This wheel takes power off the rotor mast for the tail rotor of an electric helicopter.

It sits on a steel sleeve that turns with the mast at 1,250 rpm: seat 28 mm across, above a 44 mm flange with four M3 threads on a 36 mm circle. It drives a hardened steel pinion of module 1 with 22 teeth, 10 mm wide, at 66 mm centres and five times the speed. The pinion's teeth are cut 0.1 mm thin.

The torque is 2 N m in hover and 4.5 N m for seconds. There is no oil, and the gears may reach 45 K above shop temperature in their aluminium frame. Another gear, which can turn separately, starts 11 mm above the flange. The frame leaves a radius of 58 mm.

Mass counts. One per machine, 150 a year.

Five to one on a 22-tooth pinion gives 110 teeth, 112 mm over the tips. With no oil, acetal against hardened steel is a good pair, and it is light.

At 4.5 N m the tooth force is 4.5 / 0.055 = 82 N. On an 8 mm face the root sees 82 / (8 × 1 × 0.45) = 23 MPa for seconds, and about 10 MPa in hover. The 8 mm also leaves 3 mm under the next gear, enough for low screw heads.

Warm acetal grows. At 45 K the radius gains 0.27 mm, and the aluminium centres only 0.07. The 0.2 mm difference takes up about 0.15 mm of backlash. I thin these teeth by 0.1 mm as well, so the pair starts with 0.2 mm and stays free.

The 28.05 mm bore centres the wheel and four screws drive it. Eight 18 mm holes lighten the web. The blank is turned, drilled and then hobbed, so it needs no mould.

The model, in FreeCAD:

```python
"""Tail gear."""

import math
import FreeCAD as App
import Part
from FreeCAD import Vector

CLEAR = {3: 3.4, 4: 4.5}
TAIL_MODULE = 1
TAIL_TEETH = 110
TAIL_FACE = 8
BACKLASH = 0.1
SLEEVE_SEAT = 28
TAIL_BOLTS = 36


def polar(r, angle):
    return Vector(r * math.cos(angle), r * math.sin(angle), 0)


def circle_of(d, count, start=0):
    return [polar(d / 2, math.radians(start + 360 * k / count)) for k in range(count)]


def holes(spots, d):
    """Cylinders that cut round holes through the gear."""
    return [Part.makeCylinder(d / 2, TAIL_FACE, spot) for spot in spots]


def gear_teeth(module, count, shift=0.0):
    """Involute teeth of 20 degrees, one of them centred on +x."""
    pitch, angle = module * count / 2, math.radians(20)
    base, tip, root = pitch * math.cos(angle), pitch + module * (1 + shift), pitch - module * (1.25 - shift)

    def involute(r):
        a = math.acos(min(base / r, 1))
        return math.tan(a) - a

    def half(r):
        thickness = module * (math.pi / 2 + 2 * shift * math.tan(angle)) - BACKLASH
        return thickness / 2 / pitch + involute(pitch) - involute(r)

    def point(r, k, side):
        return polar(r, 2 * math.pi * k / count + side * half(r))

    radii, edges = [root, (root + 2 * max(root, base) + 3 * tip) / 6, tip], []
    for k in range(count):
        flanks = [[point(r, k, -1) for r in radii], [point(r, k, 1) for r in radii[::-1]]]
        edges += [
            Part.Arc(*flanks[0]).toShape(),
            Part.LineSegment(flanks[0][2], flanks[1][0]).toShape(),
            Part.Arc(*flanks[1]).toShape(),
            Part.LineSegment(flanks[1][2], point(root, (k + 1) % count, -1)).toShape(),
        ]
    return Part.Face(Part.Wire(edges))


TAIL_GEAR_BORE = SLEEVE_SEAT + 0.05

gear = gear_teeth(TAIL_MODULE, TAIL_TEETH).extrude(Vector(0, 0, TAIL_FACE))
gear = gear.cut(
    holes([Vector(0, 0, 0)], TAIL_GEAR_BORE)
    + holes(circle_of(TAIL_BOLTS, 4, 45), CLEAR[3])
    + holes(circle_of(72, 8), 18)
)

result = gear
Part.show(result)
```
